A small stepper rides on a turning camera platform and walks round a fixed gear; this pinion sits on the stepper's shaft. The fixed gear has 40 teeth of module 1, and the shaft runs 28.5 mm from its axis. Measured along the shaft from the motor's mounting face, the platform ends at 3 mm, the gear's teeth begin at 4.5 mm and run on to 16 mm, and the shaft ends at 8 mm. The shaft is 5 mm with two flats 3 mm apart, starting at 2.8 mm. It gives at most 0.06 N m, at about 14 rpm, in dry air behind a dome. One hundred a year are needed.

The centre distance settles the tooth count: 2 x 28.5 - 40 = 17 teeth. That is also about the fewest that a 20° hob cuts without undercut.

The pinion is 5 mm thick and sits from 3.5 to 8.5 mm, clear of the platform by 0.5 mm, with 4 mm of its width in mesh. The tooth force is 0.06 / 0.0085 = 7 N, roughly 6 MPa at the root. Strength therefore decides nothing, and free-cutting brass is chosen because it hobs and broaches cleanly.

A slot of 5.05 x 3.05 mm fits the shaft's flats, which carry the torque. The fit is loose and the shaft points down, so the pinion is glued to it with retaining compound, with a 0.5 mm feeler between pinion and platform to set its height. At least 4 mm of metal remains between the slot's corners and the tooth roots. The teeth are 0.1 mm thinner than nominal, so a slightly eccentric gear doesn't bind.

The part in build123d (millimetres):

```python
"""Pan pinion. z = 0 is its end toward the motor, 3.5 mm from the motor's mounting face; z runs toward the shaft's tip."""

from math import acos, cos, pi, radians, sin, tan
from build123d import *

MODULE = 1
PINION_TEETH = 17
BACKLASH = 0.1
PINION_H = 5
PINION_SLOT = (5.05, 3.05)
UP = (Align.CENTER, Align.CENTER, Align.MIN)
CUT = Mode.SUBTRACT
SIDES = (-1, 1)


def gear_outline(teeth):
    """Involute teeth of 20 degrees, one of them on +x."""
    pitch = MODULE * teeth / 2
    base, root, tip = pitch * cos(radians(20)), pitch - 1.25 * MODULE, pitch + MODULE
    start = max(base, root)

    def flank(r, k, side):
        roll = acos(base / max(r, base))
        half = (pi * MODULE / 2 - BACKLASH) / (2 * pitch) + tan(radians(20)) - radians(20) - tan(roll) + roll
        return r * cos(2 * pi * k / teeth + side * half), r * sin(2 * pi * k / teeth + side * half)

    with BuildSketch() as sketch:
        with BuildLine():
            for k in range(teeth):
                for side in SIDES:
                    ThreePointArc(*(flank(r, k, side) for r in (start, (start + tip) / 2, tip)))
                    if start > root:
                        Line(flank(root, k, side), flank(start, k, side))
                Line(flank(tip, k, -1), flank(tip, k, 1))
                Line(flank(root, k, 1), flank(root, k + 1, -1))
        make_face()
    return sketch.sketch


with BuildPart() as pinion:
    extrude(gear_outline(PINION_TEETH), PINION_H, dir=(0, 0, 1))
    Box(*PINION_SLOT, PINION_H, align=UP, mode=CUT)

result = pinion.part
```
